The upper bearing of a gripper's piston rod is yours. The rod is hard-chromed, 7.97 mm, and slides 9 mm, 180 cycles a minute, greased once. Datum: the shoulder in the aluminium housing, facing the cylinder. Above it a 9.6 mm H7 hole runs 2.8 mm up to the floor of the slot in which the finger levers swing close by, so nothing may reach that floor. Below it is an 11 mm hole. A U-cup rod seal, 8 x 11 mm, sits there and needs a flat backing for its heel 0.8 mm below the datum. The bush is fitted from the cylinder side, as is the seal. If one finger alone carries the load, the rod presses sideways with 182 N, or 340 N when someone leans on a fingertip. The gripper works up to 60 °C. Quantity: 3,000 a year.

Phosphor bronze runs well on chrome with a single greasing. The bush is turned, with seat, shoulder and bore finished in one chucking so that they share an axis.

Its 9.64 mm body presses into the 9.6 mm hole. At H7/h7 the least interference is 0.010 mm, and warming to 60 °C takes only 0.002 mm of it. Pressing closes the 8.02 mm bore to about 8.00 mm, which leaves 0.03 mm for the rod.

A flange, 10.9 x 0.8 mm, stops on the shoulder and gives the seal its flat backing. Air pressure behind the seal pushes it further home. The whole bush is 3.2 mm long and ends 0.4 mm below the slot's floor, clear of the levers. Between its chamfers it bears over 2.8 mm: 182 / (8 × 2.8) = 8 MPa, or 15 MPa at 340 N.

The part in build123d (millimetres):

```python
"""Guide bush. z = 0 is the flange's face against the seal, 0.8 mm below the housing's shoulder; z rises toward the levers' slot."""

from build123d import *

EDGE = 0.2
SLOT_FLOOR = 29
STROKE = 9
RECESS_DEPTH = 1.5
RING_T = 1
BUMPER_T = 1
BUSH_D = 9.64
BUSH_BORE = 8.02
BUSH_FLANGE_D, BUSH_FLANGE_T = 10.9, 0.8  # stops the bush and backs the seal's heel
BUSH_SUNK = 0.4  # the bush ends under the slot's floor, clear of the closed forks
ROD_SEAL_ROOM = 2
RETAINER_T = 1
NOSE_H = 0.4
CAP_DISC = 3
PISTON_DISC = 3.4
PISTON_BOSS_H = 1.6
WASHER_T = 0.5
CAP_Z = RECESS_DEPTH + RING_T
WASHER_Z = PISTON_DISC + PISTON_BOSS_H  # in the piston
PISTON_H = WASHER_Z + WASHER_T
PISTON_LOW = CAP_Z + CAP_DISC + BUMPER_T
BORE_TOP = PISTON_LOW + PISTON_H + BUMPER_T + STROKE
RETAINER_TOP = BORE_TOP + RETAINER_T
BUSH_Z = RETAINER_TOP + NOSE_H + ROD_SEAL_ROOM
BUSH_L = SLOT_FLOOR - BUSH_SUNK - BUSH_Z
ON_BASE = (Align.CENTER, Align.CENTER, Align.MIN)

with BuildPart() as bush:
    Cylinder(BUSH_D / 2, BUSH_L, align=ON_BASE)
    chamfer(bush.edges().sort_by(Axis.Z)[-1], EDGE)
    Cylinder(BUSH_FLANGE_D / 2, BUSH_FLANGE_T, align=ON_BASE)
    Hole(BUSH_BORE / 2)
    chamfer(bush.edges().filter_by(GeomType.CIRCLE).group_by(SortBy.RADIUS)[0], EDGE)

result = bush.part
```
